Output member of a micro servo: 0.765 N m at stall, plus 76 N sideways from a 10 mm horn. Heights in mm from the servo's base.

- Horn: 25-tooth spline, 4.93 diameter, M2.5 centre screw, above the case at z 27.8.
- Bearings: 3×7×3 at z 16 to 19, 5×8×2 at z 25.4 to 27.4; 0.1 end float.
- Driving pinion: 10 teeth, module 0.3, 25°, shift +0.4, axis 6.495 away, z 20.7 to 23.55. Reduction 3.3.
- Above it a 7.5 diameter wheel on the same axis must drop past this shaft.
- The gear room's radius is 5.3.
- Fixed stop blocks stand on the deck, z 19 to 20.55, from 3.4 off the centreline. They are placed for a 2 wide stop.
- A sensor with a sprung 1.4 square end reaches up to z 17.2.

5,000 a year.

One piece avoids joints that could slip or add play. The blank is metal injection moulded in stainless 420 with spline, stop lug and square socket already in it. The end is then tapped, the gear hobbed, the whole hardened and both journals ground together.

The gear has 33 teeth and is 10.35 mm across, 0.125 mm clear of the room's wall, with a 2.7 mm face for the 155 N mesh. The lug under it reaches 4.45 mm. That stays inside the 4.5 mm root radius, so the hob passes, and still meets the blocks.

The 5.35 mm shoulder below the upper bearing leaves 0.07 mm for the wheel that drops past.

At the spline's roots, 4.28 mm across over the M2.5 thread, stall torque gives about 56 MPa in shear. The socket is 2 mm deep with a conical mouth to guide the sensor in.

The model, in CadQuery:

```python
"""Output shaft. Gear, stop lug, journals and spline in one piece.

The heights among the constants count from the servo's base; the shaft is drawn with its lower end, at 15.7, on z = 0.
"""

import math
import cadquery as cq


class Teeth:
    def __init__(self, module, count, shift, outside, angle, thinning, rounding=0.3):  # rounding: height of the round root, in modules
        self.module, self.count, self.shift = module, count, shift
        self.outside, self.angle = outside, angle
        self.thinning, self.rounding = thinning, rounding


class Bearing:
    def __init__(self, bore, outside, width, ring):
        self.bore, self.outside, self.width, self.ring = bore, outside, width, ring


UPPER_SEAM = 19
LEAD_IN, FINE_LEAD_IN, THIN_LEAD_IN = 0.3, 0.15, 0.1  # fine: on the gear's tooth ends; thin: added to LEAD_IN at the socket's mouth
CUT_WHEEL_THINNING = 0.018
OUTPUT_GEAR = Teeth(0.3, 33, -0.25, 10.35, 25, CUT_WHEEL_THINNING)
JOURNAL_PLAY = 0.005
END_PLAY, WHEEL_GAP = 0.1, 0.15
FIRST_FACE, SECOND_FACE, THIRD_FACE, OUTPUT_FACE = 0.5, 0.8, 1.65, 2.7
THRUST_H = 0.1
FIRST_GEAR_Z = UPPER_SEAM + THRUST_H
SECOND_GEAR_Z = FIRST_GEAR_Z + FIRST_FACE + WHEEL_GAP
OUTPUT_GEAR_Z = SECOND_GEAR_Z + SECOND_FACE + WHEEL_GAP  # the driving pinion starts here too
THIRD_GEAR_Z = OUTPUT_GEAR_Z + OUTPUT_FACE + WHEEL_GAP
GEAR_TOP = THIRD_GEAR_Z + THIRD_FACE
PIN_BOSS_Z = GEAR_TOP + END_PLAY
ROOF_Z = PIN_BOSS_Z + THRUST_H  # of the gear room; the upper bearing starts here
LUG_W, LUG_REACH = 2, 4.45
UPPER_BEARING, LOWER_BEARING = Bearing(5, 8, 2, 0.4), Bearing(3, 7, 3, 0.5)
SPLINE, SPLINE_TOP, SPLINE_EDGE = Teeth(0.19, 25, 0, 4.93, 30, 0.01, 0.1), 31, 0.4
SPLINE_Z = 27.5
HORN_SCREW_D, HORN_PITCH, HORN_MOUTH = 2.5, 0.45, 3
HORN_THREAD, HORN_DRILL = 3.5, 4.4
SHAFT_Z, SHAFT_HUB_D, SHOULDER_D = 15.7, 3.9, 5.35  # the wheel above the driving pinion drops past the shoulder
SOCKET, SOCKET_DEPTH = 1.4, 2  # square socket for the sensor


def level(z):
    return cq.Workplane("XY", origin=(0, 0, z))


def root_d(teeth):
    return teeth.module * (teeth.count - 2.5 + 2 * teeth.shift)


def gear_outline(teeth, z):
    """Involute teeth with round roots, one of them on +X."""
    pressure, pitch_r = math.radians(teeth.angle), teeth.module * teeth.count / 2
    base, root, tip = pitch_r * math.cos(pressure), root_d(teeth) / 2, teeth.outside / 2
    involute = lambda angle: math.tan(angle) - angle
    at_base = (math.pi / 2 + 2 * teeth.shift * math.tan(pressure) - teeth.thinning / teeth.module) / teeth.count + involute(pressure)
    half = lambda r: at_base - involute(math.acos(min(base / r, 1)))
    polar = lambda r, angle: (r * math.cos(angle), r * math.sin(angle))
    foot, step = max(base, root + teeth.rounding * teeth.module), 2 * math.pi / teeth.count
    radii = [foot + (tip - foot) * share for share in (0, 0.08, 0.28, 0.6, 1)]
    outline = level(z).moveTo(*polar(foot, -half(foot)))
    for k in range(teeth.count):
        middle = k * step
        outline = (
            outline.spline([polar(r, middle - half(r)) for r in radii[1:]], includeCurrent=True)
            .threePointArc(polar(tip, middle), polar(tip, middle + half(tip)))
            .spline([polar(r, middle + half(r)) for r in radii[-2::-1]], includeCurrent=True)
            .threePointArc(polar(root, middle + step / 2), polar(foot, middle + step - half(foot)))
        )
    return outline.close()


def tooth_end(d, z, way, size=FINE_LEAD_IN):
    """The section of a chamfer over the ends of teeth; way is 1 at an upper end and -1 at a lower one."""
    return (
        cq.Workplane("XZ")
        .polyline([(d / 2 - size, z), (d / 2 + size, z - 2 * way * size), (d / 2 + size, z)])
        .close()
    )


def shaft_steps():
    """The output shaft from its lower end: diameter, and the height where that diameter ends."""
    steps = [(LOWER_BEARING.bore - JOURNAL_PLAY, UPPER_SEAM), (SHAFT_HUB_D, OUTPUT_GEAR_Z), (OUTPUT_GEAR.outside, OUTPUT_GEAR_Z + OUTPUT_FACE),
             (SHOULDER_D, ROOF_Z - END_PLAY), (UPPER_BEARING.bore - JOURNAL_PLAY, SPLINE_Z), (SPLINE.outside, SPLINE_TOP)]
    return [(d, z - SHAFT_Z) for d, z in steps]


steps = shaft_steps()
(_, hub_start), (_, gear_start), (_, gear_end), *_, (_, top) = steps
toothed = {teeth.outside: teeth for teeth in (OUTPUT_GEAR, SPLINE)}

shaft = cq.Workplane("XY")
for (_, start), (d, end) in zip([(0, 0), *steps], steps):
    section = gear_outline(toothed[d], start) if d in toothed else level(start).circle(d / 2)
    step = section.extrude(end - start)
    shaft = shaft.union(step) if shaft.solids().size() else step

# stop lug, inside the roots, where the hob passes it
lug_h = hub_start + WHEEL_GAP - gear_start
lug = (
    level(gear_start)
    .center(-LUG_REACH, 0)
    .rect(2 * LUG_REACH, LUG_W)
    .extrude(lug_h)
    .intersect(level(gear_start).circle(LUG_REACH).extrude(lug_h))
)
shaft = shaft.union(lug).faces("<Z").edges().chamfer(LEAD_IN)

shaft = shaft.cut(tooth_end(OUTPUT_GEAR.outside, gear_end, 1).revolve(360, (0, 0, 0), (0, 1, 0)))
shaft = shaft.cut(tooth_end(SPLINE.outside, top, 1, SPLINE_EDGE).revolve(360, (0, 0, 0), (0, 1, 0)))

shaft = (
    shaft.faces(">Z").workplane(origin=(0, 0, top))
    .cskHole(HORN_SCREW_D, HORN_MOUTH, 90, depth=HORN_THREAD)
    .faces(">Z").workplane(origin=(0, 0, top))
    .hole(HORN_SCREW_D - HORN_PITCH, HORN_DRILL)
)

shaft = shaft.cut(cq.Workplane("XY").box(SOCKET, SOCKET, SOCKET_DEPTH, centered=(True, True, False)))
mouth = cq.Solid.makeCone(SOCKET / 2 + LEAD_IN + THIN_LEAD_IN, SOCKET / 2 - THIN_LEAD_IN, LEAD_IN + 2 * THIN_LEAD_IN)
shaft = shaft.cut(cq.Workplane(obj=mouth))

result = shaft
```
